In the nose of a fibre module, a rocker turns a downward push at its front into lift at its rear, which frees the cage's spring tongue. Origin on the pivot's axis; x rearwards, z up, mm.

- Pivot: two slots 1.14 wide, open upwards, at y=±2.6 to ±3.3. A cover then closes them at z=0.57.
- Channel: 5.1 wide, 7.2 in front of x=−1.25, floor z=−1.88, roof z=1.12 behind x=−0.8 and open above in front of it, front wall x=−3.95.
- Push: two cams at y=±2.6 to ±3.5, about x=−3.1, rest at z=−0.16, run idle to z=−0.46 and push down 0.8 from there.
- Load: 5 N down at x=5.25, shared by the two prongs of a separate fork.
- Fork: 0.8 thick, 4.8 wide, from x=1.5 to 5.5, underside z=−1.18, notched 2.9 wide from x=3.9, held by a 1.1 stud at x=2.7, whose staked head is 1.8 wide and 0.3 high.
- Return spring: 1.7 diameter, 2.0 long, on the floor at x=−1.6.
- The lever rests on the floor when idle.

Quantity: 300,000 a year.

With 5.25 mm behind the pivot and 3.1 mm before it, a push of 0.8 mm turns the lever 14 degrees and lifts the load about 1.3 mm. The cams then press with about 9 N.

The piece steps in height from end to end and has pins on both sides, so it is die-cast in zinc, with no undercut. Wings 6.9 mm wide and 0.62 mm thick reach under the cams, while the body between them is 4.7 mm wide. The trunnions are 1.0 mm and drop into their slots.

Under the fork only 0.66 mm is left for the tail. At the stud's hole, 5 N x 2.55 mm bends it at about 60 MPa, well inside what zinc bears. Two legs run on under the prongs to support them. The body's square shoulder, 0.05 mm in front of the fork, keeps it straight. A key stands between the prongs; its foot rests on the floor. The hole is countersunk from below for the stud's head. A tapered pocket takes the spring.

The model, in CadQuery:

```python
"""Latch lever. A rocker on two trunnions: the cams press the wings down, the tail raises the lifter (the fork).

Drawn in its place in the module, x from the nose: the pivot's axis is at x=5.0, z=10.73.
"""

import cadquery as cq

HEIGHT = 8.5
BACK = 2.0                              # the module's top face, here underneath
BELLY = BACK + HEIGHT
NECK_L = 3.45
GAP = 0.1
LUG_GAP = 7.3
BED_DEPTH = 0.15
SEAM = BELLY - 1.65
BLOCK_TOP = BELLY + 0.8
PLAY = 0.07                             # a side, in both pivots
AXLE_D = 1.3
AXLE = (1.7, 0, BELLY + AXLE_D / 2 + PLAY)
YOKE_OUT = 3.2
CAM_OUT = 3.5
WING_TOP = AXLE[2] - AXLE_D / 2 - 0.3   # the cams run idle for their first 0.3
TRUNNION_D = 1.0
PIVOT = (5.0, 0, BLOCK_TOP - TRUNNION_D / 2 - PLAY)
LEVER_W = 4.7
LEVER_LOW = BELLY - 0.85
LEVER_TOP = BELLY + 0.95
LIFTER_X, CROTCH_X, LIFTER_T, PRONG_W = (6.5, 10.5), 8.9, 0.8, 0.95
TAIL_LOW, TAIL_TOP = SEAM + 0.04, BELLY - BED_DEPTH - LIFTER_T
STUD_X, STUD_D, STUD_HEAD = 7.7, 1.1, (1.8, 0.3)
SPRING_X = 3.4
SPRING_D = 1.7
SPRING_L = 2.0
SIDES = (1, -1)


def across(width, middle=0):
    return middle - width / 2, middle + width / 2


def block(xs, ys, zs, r=0):
    """A box between the given limits; r rounds its upright edges."""
    solid = (
        cq.Workplane("XY", origin=(sum(xs) / 2, sum(ys) / 2, zs[0]))
        .rect(abs(xs[1] - xs[0]), abs(ys[1] - ys[0]))
        .extrude(zs[1] - zs[0])
    )
    return solid.edges("|Z").fillet(r) if r else solid


front = AXLE[0] - 0.5
lever = (
    cq.Workplane("XZ")
    .polyline([
        (front + 1.25, LEVER_TOP), (5.8, LEVER_TOP), (LIFTER_X[0] - 0.1, BELLY - 0.2),
        (LIFTER_X[0] - 0.05, TAIL_TOP), (CROTCH_X, TAIL_TOP), (CROTCH_X, TAIL_LOW),
        (5.6, TAIL_LOW), (5.2, LEVER_LOW), (front, LEVER_LOW),
    ])
    .lineTo(front, LEVER_TOP - 0.2)
    .tangentArcPoint((front + 1.25, LEVER_TOP), relative=False)      # round nose
    .close()
    .extrude(LEVER_W / 2, both=True)
)
lever = lever.union(block((front, NECK_L - 0.2), across(2 * CAM_OUT - GAP), (LEVER_LOW, WING_TOP), 0.2))     # wings
lever = lever.cut(
    cq.Workplane("XZ")
    .polyline([(front, LEVER_LOW), (front + 1, LEVER_LOW), (front, LEVER_LOW + 0.25)])
    .close()
    .extrude(LUG_GAP / 2, both=True)
)      # clears the channel's floor
for s in SIDES:     # the tail carries the lifter's prongs
    lever = lever.union(
        block((CROTCH_X, LIFTER_X[1] - 0.3), (s * LEVER_W / 2, s * (LEVER_W / 2 - PRONG_W + GAP)), (TAIL_LOW, TAIL_TOP))
    )
lever = lever.union(
    cq.Workplane("XZ", origin=PIVOT).circle(TRUNNION_D / 2).extrude(YOKE_OUT, both=True)
)
lever = lever.cut(
    cq.Workplane("XY", origin=(SPRING_X, 0, LEVER_LOW))
    .circle(SPRING_D / 2 + 0.55)
    .extrude(SEAM + SPRING_L - LEVER_LOW, taper=8)
)      # spring pocket
# key between the lifter's prongs; its foot rests on the channel's floor
lever = lever.union(block((CROTCH_X - 0.5, CROTCH_X + 0.65), across(1.0), (TAIL_LOW, TAIL_TOP), 0.25))
lever = lever.union(block((CROTCH_X + 0.05, CROTCH_X + 0.65), across(1.0), (SEAM, TAIL_TOP + 0.6), 0.25))
lever = (
    lever.copyWorkplane(cq.Workplane("YX", origin=(STUD_X, 0, TAIL_LOW)))
    .pushPoints([(0, 0)])
    .cskHole(STUD_D + GAP, STUD_HEAD[0], 90, LIFTER_T)     # for the lifter's stud
)

result = lever
```
